- Joins a plastic sensor lever to a ball socket on a link.
- Datum: the lever's top face, z = 0, on the stud's axis.
- Lever tip: 6 mm thick and 15 mm wide.
- Socket: takes an 8 mm ball (DIN 71803) centred at z 10.5. Its rim, 5.7 mm in radius, reaches 4.5 mm below the ball's centre, and its mouth is 8.6 mm wide. It must tilt 15° each way.
- Side load at the ball: 80 N in handling.
- Along the axis: 100 N when the socket is pushed on, up to 105 N when it is pulled off.
- Road spray and salt; greased ball.
- Annual quantity: 300,000.

The ball wants a round, hard-wearing surface and the neck wants strength, so this is steel: C10C, headed to shape, with ball, neck and the tail's groove turned and the whole plated against salt.

The neck is 3.6 mm thick, slim enough for the socket's mouth to tilt past it. 80 N acts 6.2 mm above the neck's lower end, which gives 80 x 6.2 / 4.6 = 108 MPa. Fillets of 2 mm run into the ball and into the cone below.

A hexagonal collar, 9 mm across flats and 1.5 mm thick, rests on the lever. Pushing the socket on presses it against 42 mm² of plastic, about 2.4 MPa.

The 6 mm tail is as long as the lever is thick. A groove 1.5 mm wide and 0.5 mm deep fills with plastic when the lever is moulded round it, and it holds the pull-off force at about 12 MPa.

The model, in OpenSCAD:

```openscad
// Ball stud.

$fn = 96;

ARM_TOP = 19.5;
ARM_LOW = 13.5;
BALL_D = 8;
BALL_NECK = 3.6;
BALL_UP = 10.5;
NECK_FILLET = 2;
HEX_AF = 9;
HEX_H = 1.5;
CONE_D = 8.5;
TAIL_D = 6;
TAIL_L = ARM_TOP - ARM_LOW;
TAIL_GROOVE = 5;
GRIP_L = 1.5;
eps = 0.01;

// Points on an arc from angle a0 to a1; first = 1 leaves out the start point.
function arc(centre, r, a0, a1, first = 0) =
    let (n = ceil($fn * abs(a1 - a0) / 360))
    [for (i = [first:n])
        let (a = a0 * (1 - i / n) + a1 * (i / n))
        centre + r * [cos(a), sin(a)]];

// Ball and neck as the lathe leaves them: radius along x, height along y.
module ball_profile() {
    ball_r = BALL_D / 2;
    neck_r = BALL_NECK / 2;

    // fillet between cone and neck
    cone_top = HEX_H + 1.8;
    turn = atan2(CONE_D / 2 - neck_r, cone_top - HEX_H);
    setback = NECK_FILLET * tan(turn / 2);

    // fillet between neck and ball
    fillet_x = neck_r + NECK_FILLET;
    fillet_drop = sqrt(pow(ball_r + NECK_FILLET, 2) - pow(fillet_x, 2));
    ball_turn = atan2(fillet_drop, fillet_x);

    polygon(concat(
        [
            [0, HEX_H - eps],
            [CONE_D / 2, HEX_H - eps],
            [CONE_D / 2, HEX_H]
        ],
        arc([fillet_x, cone_top + setback], NECK_FILLET, 180 + turn, 180),
        arc([fillet_x, BALL_UP - fillet_drop], NECK_FILLET, 180, 180 - ball_turn),
        arc([0, BALL_UP], ball_r, -ball_turn, 90, first = 1)
    ));
}

module hexagon() {
    cylinder(d = HEX_AF / cos(30), h = HEX_H, $fn = 6);
}

module ball() {
    rotate_extrude() ball_profile();
}

module groove() {
    translate([0, 0, -(TAIL_L + GRIP_L) / 2])
        difference() {
            cylinder(r = TAIL_D / 2 + 1, h = GRIP_L);
            translate([0, 0, -eps])
                cylinder(d = TAIL_GROOVE, h = GRIP_L + 2 * eps);
        }
}

// grooved tail
module tail() {
    difference() {
        translate([0, 0, -TAIL_L])
            cylinder(d = TAIL_D, h = TAIL_L + eps);
        groove();
    }
}

union() {
    hexagon();
    ball();
    tail();
}
```
